We need the magnetic core for a 300/5 A measuring transformer, 50,000 a year. The bar runs along its axis, and 60 secondary turns are wound through it. At rated burden they give 1.2 V at 50 Hz. Magnetising may take at most 2.8 A of the bar's 300 A, because a correction winding makes up part of the error.

The core sits round an insulating tunnel and inside a case, with windings on all sides. That leaves a bore of at least 55 mm and an outside of at most 66 mm. Along the axis the room is 35.6 mm, of which each end loses 0.75 mm to a flat cap, 1.75 mm to wire and tape, and at least 1.2 mm to a foam pad. The caps need flat ends. Keep the core under 200 g.

Little magnetising current means no air gap and flux along the grain, so this is a ring wound from grain-oriented strip. It is wound on a mandrel from 0.3 mm strip, about 15 turns, and its end is welded. Annealing then takes out the strain of winding, which would otherwise raise the magnetising current.

The bore is 55.5 mm and the outside 65 mm, just inside the limits. A width of 28 mm leaves 1.3 mm for each pad. The build of 4.75 mm by 28 mm at 95% fill is 126 mm2 of steel.

The flux density is 1.2 / (4.44 x 50 x 60 x 0.000126) = 0.72 T, well below saturation. At roughly 12 A/m over a mean path of 189 mm, magnetising takes about 2.3 A. The steel weighs about 180 g.

CAD program (FreeCAD, mm):

```python
"""Core."""

import FreeCAD as App
import Part
from FreeCAD import Vector

CORE_BORE = 55.5
CORE_D = 65
CORE_W = 28

base = Vector(0, 0, -CORE_W / 2)
core = Part.makeCylinder(CORE_D / 2, CORE_W, base)
core = core.cut(Part.makeCylinder(CORE_BORE / 2, CORE_W, base))

result = core
Part.show(result)
```
